The upper body of a patrol robot has two 3 mm aluminium side plates whose rear flanges face each other across an open gap. This part ties them together and carries the equipment between them.

From the deck, on the centre line: the flanges have 4.5 holes at 78.8, 69.3 and 58.9 to each side, at heights 44, 314 and 614. A plastic shoulder cap fixes with M4 screws at 20 to each side, height 660, and leaves room up to 720. An amplifier needs M4 at 211 and 281, and a motor driver at 393 and 459, all central. Cable clips need M4 at 52 to each side, at 166 and 356. A stop button with a 22 mm neck sits at 564. The worst load is a sideways push of 440 N at 690 high, where the robot would start to tip. It is sheltered but damp. We build 100 robots a year.

Sideways, the two side plates would lean like an open frame. A flat plate screwed to both flanges closes it. If it takes the whole push, 440 N at about 690 high over a 140 screw spacing gives some 2.2 kN up and down each side, or 720 N for each of three M4 screws.

I use 4 mm 5052, laser cut and tapped. That thickness gives an M4 thread more than five turns, so all sixteen threads go straight into the sheet, without nuts that a technician couldn't reach. The plate starts 4 above the deck and is 182 wide there. It narrows to about 138 at 646 high, following the flanges, and to 80 at its top, 672 high, where the shoulder cap is screwed on. The stop button gets a 22.3 hole. With no bends, the amplifier, the driver and the clips share its flat front, and the flanges, the shoulder cap and the stop button's collar its flat rear.

CAD program (build123d, mm):

```python
"""Back plate. z is the height above the floor, with the deck at 514; x = 0 is the centre line, and the robot's front lies toward -y."""

import math
from build123d import *

DECK_TOP = 514
SWITCH_HOLE = 22.3
TORSO_Z = 672
TORSO_HALF = 139
TORSO_TAPER = 2
TORSO_WALL = 3
TORSO_BACK = -255
HOOD_Z = 1155
SIDE_T = 3
SIDE_PLAY = 0.2
BACK_T, BACK_SCREW_Z, BACK_SCREW_IN, CAP_SCREW = 4, (560, 830, 1130), 61, (20, 1174)
STOP_Z = 1078  # on the torso's back
PAN_DRIVER = (0, 940, (120, 56, 24), (0, 66), "SSNASQ")
AMPLIFIER = (0, 760, (90, 60, 22), (0, 70), "SUQS")
CLIP_X = 72
CLIP_Z = (680, 870)
CLIP_TAB = 20
UNDER = (Align.CENTER, Align.CENTER, Align.MAX)
SIDES = (-1, 1)


def tan(degrees):
    return math.tan(math.radians(degrees))


def cos(degrees):
    return math.cos(math.radians(degrees))


def grid(across, along, x=0, y=0):
    """The corners of a screw pattern; two points if one pitch is nil."""
    return sorted({(x + i * across / 2, y + j * along / 2) for i in SIDES for j in SIDES})


def on_rails(x, ys):
    return [(side * x, y) for side in SIDES for y in ys]


def profile(*corners):
    """A closed outline. A corner's third number is its radius or, if negative, its chamfer."""
    with BuildSketch() as outline:
        Polygon(*[c[:2] for c in corners], align=None)
        for x, y, size in (c for c in corners if len(c) > 2):
            corner = outline.vertices().sort_by_distance((x, y, 0))[0]
            fillet(corner, size) if size > 0 else chamfer(corner, -size)
    return outline.sketch


def symmetric(*half):
    """An outline from its half on +x."""
    return profile(*half, *[(-c[0], *c[1:]) for c in reversed(half)])


def drill(plane, points, diameter, depth):
    """Holes in the part being built, from plane inward."""
    with Locations(*[(plane if isinstance(plane, Location) else plane.location) * Pos(*p) for p in points]):
        Cylinder(diameter / 2, depth, align=UNDER, mode=Mode.SUBTRACT)


def unit_screws(unit):
    return grid(*unit[3], *unit[:2])


SIDE_HALF = TORSO_HALF - TORSO_WALL - SIDE_PLAY  # the side plates' outer faces at TORSO_Z
SIDE_BACK = TORSO_BACK - TORSO_WALL - SIDE_PLAY
BACK_Y = SIDE_BACK - SIDE_T  # the back plate's outer face
SIDE_PLACE = {s: Pos(s * SIDE_HALF, 0, TORSO_Z) * Rot(0, -s * TORSO_TAPER, 0) for s in SIDES}  # a side plate's own coordinates


def side_x(z, inward=0):
    """Where a side plate's outer face lies at height z, or a face so far inside it."""
    return SIDE_HALF - inward / cos(TORSO_TAPER) - (z - TORSO_Z) * tan(TORSO_TAPER)


def back_screw(side, z):
    point = (SIDE_PLACE[side] * Pos(-side * BACK_SCREW_IN, 0, z - TORSO_Z)).position
    return point.X, point.Z


low, shoulder, top = DECK_TOP + 4, HOOD_Z + 5, CAP_SCREW[1] + 12
outside = Plane.XZ.offset(-BACK_Y + BACK_T)
with BuildPart() as plate:
    with BuildSketch(Plane.XZ.offset(-BACK_Y)):
        add(symmetric((side_x(low) - 50, low, 3), (side_x(shoulder) - 50, shoulder, 10), (CAP_SCREW[0] + 20, top, 10)))
    extrude(amount=BACK_T)
    drill(outside, [back_screw(s, z) for s in SIDES for z in BACK_SCREW_Z] + grid(2 * CAP_SCREW[0], 0, y=CAP_SCREW[1]), 4, BACK_T)
    drill(outside, unit_screws(PAN_DRIVER) + unit_screws(AMPLIFIER) + on_rails(CLIP_X - CLIP_TAB, CLIP_Z), 4, BACK_T)
    drill(outside, [(0, STOP_Z)], SWITCH_HOLE, BACK_T)

result = plate.part
```
